A foam-filled tyre is held on a plastic wheel rim by clamping its outer lip. This part is the clamp.

- Rim face: flat from radius 57.5 to 69 mm, with eight M3 threads on radius 64 mm.
- Tyre lip: rubber 1.9 mm thick, reaching outward from radius 69 mm. It lies on a ledge 1.6 mm below the rim's face that reaches out to radius 74 mm.
- The lip must be squeezed evenly all round and must not pull out when the robot turns on the spot.
- A lever swings past 7.5 mm outside the rim's face.
- Mud and water; the tyre is changed with hand tools.
- 160 are needed a year.

A flat ring does the whole job, so it is laser-cut from 3 mm aluminium sheet and anodised. No forming or machining follows.

Its outside radius is 74 mm, the same as the ledge below, so the lip is gripped over 5 mm of its height. The bore, at radius 57 mm, leaves the rim's face covered and 5.3 mm of metal inside the screw holes.

When the screws are tight, the ring rests on the rim's face. The rubber is then squeezed from 1.9 to 1.6 mm, by 16 %, whatever the torque on the screws. Eight screws stand 50 mm apart round the circle.

With button heads 1.7 mm high, the stack rises 4.7 mm from the rim. That leaves 2.8 mm to the lever.

CAD program (build123d, mm):

```python
"""Bead ring."""

import math
from collections import namedtuple
from build123d import *

Z = Vector(0, 0, 1)
CUT = Mode.SUBTRACT


def ring(radius, angles, z=0):
    """Points on a bolt circle about Z."""
    return [(radius * math.cos(math.radians(a)), radius * math.sin(math.radians(a)), z) for a in angles]


def shifted(points, by):
    return [Vector(p) + by for p in points]


CLEAR = {2: 2.4, 2.5: 2.9, 3: 3.4, 4: 4.5, 5: 5.5, 6: 6.6}
BEAD_SCREWS = ring(64, range(20, 360, 45))
Bore = namedtuple("Bore", "kind at out d depth seat sink pitch")
BORES = []


def at(points, out):
    """A place at each point, with Z pointing out of the work."""
    return [Plane(origin=p, z_dir=out).location for p in points]


def sunk(kind, points, out, d, depth, outline, seat=None, sink=0, pitch=0):
    """Cuts a hole of the given outline at each point, or at each place if out is None."""
    places = points if out is None else at(points, out)
    outline = [(0, outline[0][1]), *outline] + ([(0, outline[-1][1])] if outline[-1][0] else [])
    tool = Solid.revolve(Face(Wire.make_polygon([(r, 0, z) for r, z in outline])), 360, Axis.Z)
    with Locations(*places):
        add(tool, mode=CUT)
    BORES.extend(Bore(kind, tuple(p.position), tuple(Plane(p).z_dir), d, depth, seat, sink, pitch) for p in places)


def countersink(d, sink):
    return [(sink / 2, 0.3), (sink / 2, 0), (d / 2, (d - sink) / 2)] if sink else [(d / 2, 0)]


def drilled(points, out, d, depth, seat=None, sink=0):
    """Through holes; seat is a counterbore (diameter, height) above the point, sink a countersink's diameter."""
    mouth = [(seat[0] / 2, seat[1]), (seat[0] / 2, 0), (d / 2, 0)] if seat else countersink(d, sink)
    sunk("drill", points, out, d, depth, mouth + [(d / 2, -depth)], seat, sink)


with BuildPart() as bead:
    with BuildSketch():
        Circle(74)
        Circle(57, mode=CUT)
    extrude(amount=3)
    drilled(shifted(BEAD_SCREWS, Z * 3), Z, CLEAR[3], 3)

result = bead.part
```
